Body of a robot's wrist joint. Datum: where the joint axis z (toward the cap) meets the side port's axis x.

- Gear: 70 mm diameter, seated at z = −25, eight M3 on a 64 mm circle.
- Rear bearing 26 × 5 from z = −32; shaft seal 25 × 3 from −25.5.
- Output seal 72 × 3, below z = −49.7; open end at −53.
- Stator 44 × 10 from z = −16.
- Brake, encoder and board stand on M2 to M3 threads at z = −1. A 5 mm brake pin runs at radius 28.5, 21 mm deep.
- Side port: face at x = 41.2, eight M3 on a 64 mm circle, 57.6 mm pilot. Wires pass from port to board.
- Flat rubber rings lap the open end and the port, each on a step 74.4 mm in diameter and 1.2 mm long.
- Cap edge: a plane through z = 24 on the axis, rising 23° toward the port.
- Hard stop: 40 Nm at gear and port.
- Up to 80 mm across; dust and splashes; 5,000 a year.

Two hollow barrels that cross at a right angle suit a casting. At 5,000 a year I choose gravity die casting in A356, treated to T6, with cores from the cap end, the gear end and the port.

The outside is 76 mm across. That leaves 3 mm round the gear and 3 to 4 mm round the board room, but only 2 mm at the output seal and about 1 mm at its mouth, so that end needs care in clamping. The two port holes nearest the open end also stop only about 1 mm short of the gear's bore, and the two nearest the cap 1.5 mm short of the board room, so these four must not be drilled deeper than the 6.8 mm drawn, plus the drill's point. A 4 mm blend joins barrel and port.

Seats for output seal, gear and rear bearing are turned together from the open end, because the gear runs true only if they share an axis. The stator's seat is cut from the other side. The threads for brake, encoder and board start from one machined deck, on bosses that grow out of the wall. The 40 Nm stop loads each gear screw with only 40 / (8 × 0.032) = 156 N sideways.

A drafted window behind the port lets the wires up to the board.

The part in CadQuery (millimetres):

```python
"""Small housing."""

import cadquery as cq
import math

r, port_r, port, mouth = 38, 37.7, 41.2, -53
rim, rim_slope, blend = 24, 23, 4
post_r, post_angles = 30, (60, 180, 300)
seat, gear_r, race_r = -25, 35, 28.5  # size 14 gear
screw, gear_holes = 3, (32, 8)
rear, seal, lip_seal = (17, 26, 5), (17, 25, 3), (62, 72, 3)
floor, stator_r, stack, end_turns = -21.5, 22, 10, 4
deck, window = -1, (15, -7, 20)
pin_r, pin_angle, bridge_x = 28.5, 228, 28.5
ear_r, ear_angles, web_angles = 27, (120,), (218, 238, 333)
leg_r, head_angle = 31, 120

rear_z = seat - 2 - rear[2]
seal_z = seat - 0.5
stack_z = deck - 1 - end_turns - stack
lip_z = mouth + 0.3 + lip_seal[2]  # the shoulder of the output seal
BEARING_PLAY = 0.02
STATOR_LEDGE = 0.8
DRAFT, STOCK, WALL = 1.5, 1.1, 4
LEG_SPREAD = 26
PIN_D = 5
PIN_TAIL = 14
PIN_SPRING = 6
SPRING_D = 4.2
PIN_HOLE = PIN_TAIL + PIN_SPRING + 0.3 * SPRING_D
SOLENOID_SCREWS = ((1, -9.5), (1, 9.5))
BRIDGE_SPAN = 22
TRACK_R = 32
TRACK_COUNT = 8
TRACK_THREAD = 5.8
PILOT_R = 28.8
PILOT_BORE = 1.5
REBATE = 1.2
REBATE_R = 37.2
PITCH = {2: 0.4, 2.5: 0.45, 3: 0.5}
ORIGIN, X, Y, Z = (0, 0, 0), (1, 0, 0), (0, 1, 0), (0, 0, 1)


def polar(radius, angle):
    return radius * math.cos(math.radians(angle)), radius * math.sin(math.radians(angle))


def circle_of(radius, count):
    """Evenly spaced spots, which straddle the x axis."""
    return [polar(radius, 180 / count + 360 * k / count) for k in range(count)]


def turned(spots, angle, out=0):
    """Spots moved out along x, then turned about the origin."""
    c, n = polar(1, angle)
    return [((x + out) * c - y * n, (x + out) * n + y * c) for x, y in spots]


def slope(length, angle=DRAFT):
    return length * math.tan(math.radians(angle))


def spin(points):
    """Revolves a half section (r, z) about the z axis."""
    return cq.Workplane("XZ").polyline(points).close().revolve(360, (0, 0), (0, 1))


def tapped(plane, origin, spots, d, depth):
    """Blind threads, drilled two pitches deeper."""
    deeper = depth + 2 * PITCH[d] * (1 if depth > 0 else -1)
    thread = cq.Workplane(plane, origin=origin).pushPoints(spots).circle(d / 2).extrude(depth)
    drill = cq.Workplane(plane, origin=origin).pushPoints(spots).circle((d - PITCH[d]) / 2).extrude(deeper)
    return thread.union(drill)


def rib(start, end, width, depth, draft=DRAFT):
    """A round-ended rib along x, with its top at z = 0 and draft toward its root."""
    top, root = width / 2, width / 2 + slope(depth, draft)
    straight = (
        cq.Workplane("YZ", origin=(start, 0, 0))
        .polyline([(-top, 0), (-root, -depth), (root, -depth), (top, 0)])
        .close()
        .extrude(end - start)
    )
    cap = (
        cq.Workplane("YZ")
        .polyline([(0, 0), (0, -depth), (root, -depth), (top, 0)])
        .close()
        .revolve(180, (0, 0), (0, 1))
    )
    return straight.union(cap.translate((start, 0, 0))).union(cap.rotate(ORIGIN, Z, 180).translate((end, 0, 0)))


def pad(spot, width):
    """A boss under a spot of the deck, run into both walls."""
    top = deck + STOCK
    angle = math.degrees(math.atan2(spot[1], spot[0]))
    return rib(stator_r + 1, r, width, top + 1 - floor).rotate(ORIGIN, Z, angle).translate((0, 0, top))


post_spots = [polar(post_r, a) for a in post_angles]
leg_spots = [polar(leg_r, head_angle + a + b) for a in (0, 180) for b in (-LEG_SPREAD, LEG_SPREAD)]
ear_spots = [polar(ear_r, a) for a in ear_angles]
bridge_spots = [(bridge_x, y * BRIDGE_SPAN / 2) for y in (-1, 1)]
solenoid_spots = turned(SOLENOID_SCREWS, pin_angle, pin_r)
small_spots = ear_spots + bridge_spots + solenoid_spots


def skin():
    """Barrel and side port, blended."""
    barrel = cq.Workplane("XY").cylinder(4 * r, r).rotate(ORIGIN, Z, 180)
    branch = cq.Workplane("XY").cylinder(2.5 * r, port_r, centered=(True, True, False)).rotate(ORIGIN, Y, 90)
    return barrel.union(branch).edges("%BSPLINE").fillet(blend)


def motor_room():
    """The hollow under the cap, with the ring of bosses round the stator seat."""
    top, ledge, barrel, wall = deck + STOCK, seat + 2.5 * screw + 2.5, stator_r + 2.7, r - WALL
    foot = barrel + slope(top - ledge)
    room = spin([
        (0, top), (barrel, top), (foot, ledge + 1), (foot + 1, ledge), (wall - 1, ledge), (wall, ledge + 1),
        (wall + slope(r + 10 - ledge, 0.8), r + 10), (0, r + 10),
    ])
    bosses = (
        (post_spots, 6.5), (leg_spots, 6), (small_spots, 4.6), ([polar(pin_r, pin_angle)], 7),
        ([polar(pin_r, a) for a in web_angles], 5),
    )
    for spots, width in bosses:
        for spot in spots:
            room = room.cut(pad(spot, width))
    notch = rib(stator_r - 2, stator_r + 4, 8, end_turns + 3, 2 * DRAFT)
    return room.union(notch.rotate(ORIGIN, X, 180).translate((0, 0, stack_z + stack)))


def gear_room():
    bore, inner, hub = gear_r - STOCK, rear[1] / 2 - STOCK, rear[1] / 2 + 2.6
    return spin([
        (0, mouth - STOCK), (bore, mouth - STOCK), (bore - slope(seat - mouth, 1), seat - STOCK),
        (race_r - 0.3, seat - STOCK), (race_r - 1.4, seat + 0.5), (hub + 1, seat + 0.5), (hub + 0.3, seat - 0.2),
        (hub, rear_z), (inner, rear_z), (inner - 0.2, seat - 2 - STOCK), (inner - 1.5, seat - 2 - STOCK),
        (inner - 1.6, seat - 1.2), (0, seat - 1.2),
    ])


def port_room():
    """The hollow of the side port, down to the barrel, and the wires' window."""
    width, low, high = window
    end, wall = port + STOCK, port_r - 3
    room = spin([(0, 0), (wall - slope(end), 0), (wall, end), (0, end)])
    track = rib(TRACK_R - 0.3, r, 7.2, end, 1).translate((0, 0, end))
    for k in range(TRACK_COUNT):
        room = room.cut(track.rotate(ORIGIN, Z, (180 + 360 * k) / TRACK_COUNT))
    room = room.rotate(ORIGIN, Y, 90).cut(cq.Workplane("XY").cylinder(4 * r, r))
    opening = rib(low + width / 2, high - width / 2, width - 1, 8, 2 * DRAFT)
    return room.union(opening.rotate(ORIGIN, Y, -90).translate((r - 7, 0, 0)))


# block between the mouth, the port's face and the slanted rim
body = (
    cq.Workplane("XZ")
    .polyline([
        (-r - 5, mouth), (port, mouth), (port, rim + slope(port, rim_slope)), (-r - 5, rim - slope(r + 5, rim_slope)),
    ])
    .close()
    .extrude(r + 5, both=True)
)
body = body.cut(motor_room()).cut(gear_room()).cut(port_room())

# seats of the output seal, the gear and the rear bearing: one turning
lip_r = lip_seal[1] / 2
body = body.cut(spin([
    (race_r - 2, mouth - 2), (lip_r + 0.3, mouth - 2), (lip_r + 0.3, mouth), (lip_r, mouth + 0.8), (lip_r, lip_z),
    (gear_r + 0.3, lip_z), (gear_r, lip_z + 0.6), (gear_r, seat), (race_r - 2, seat),
]))
bearing_r = (rear[1] + BEARING_PLAY) / 2
body = body.cut(spin([
    (0, rear_z), (bearing_r + 0.4, rear_z), (bearing_r, rear_z + 0.4), (bearing_r, seat - 2),
    (bearing_r - 1.5, seat - 2), (bearing_r - 1.5, floor), (0, floor),
]))
body = body.cut(tapped("XY", (0, 0, seat), circle_of(*gear_holes), screw, 1.8 * screw))

pocket = stator_r - STATOR_LEDGE  # milled with the stator's seat, so that the lower end turns clear it by 1 at least
body = body.cut(spin([
    (0, seal_z), (seal[1] / 2, seal_z), (seal[1] / 2, floor), (pocket, floor), (pocket, stack_z), (stator_r, stack_z),
    (stator_r, deck - 0.4), (stator_r + 0.4, deck), (r - WALL + 0.1, deck), (r - WALL + 0.1, deck + 2), (0, deck + 2),
]))
for spots, d, depth in ((post_spots, 3, 7), (leg_spots, 2.5, 8), (small_spots, 2, 6)):
    body = body.cut(tapped("XY", (0, 0, deck), spots, d, -depth))
pin_hole = spin([(0, 0), (PIN_D / 2, 0), (PIN_D / 2, 0.3 * PIN_D - PIN_HOLE), (0, -PIN_HOLE)])
body = body.cut(pin_hole.translate((*polar(pin_r, pin_angle), deck)))

# rebates of the mouth and the port, the port's pilot bore and its screws
body = body.cut(cq.Workplane("XY", origin=(0, 0, mouth)).circle(r + 3).circle(REBATE_R).extrude(REBATE))
body = body.cut(cq.Workplane("YZ", origin=(port, 0, 0)).circle(r + 3).circle(REBATE_R).extrude(-REBATE))
body = body.cut(cq.Workplane("YZ", origin=(port, 0, 0)).circle(PILOT_R).extrude(-PILOT_BORE))
body = body.cut(tapped("YZ", (port, 0, 0), circle_of(TRACK_R, TRACK_COUNT), 3, -TRACK_THREAD))

result = body.intersect(skin())
```
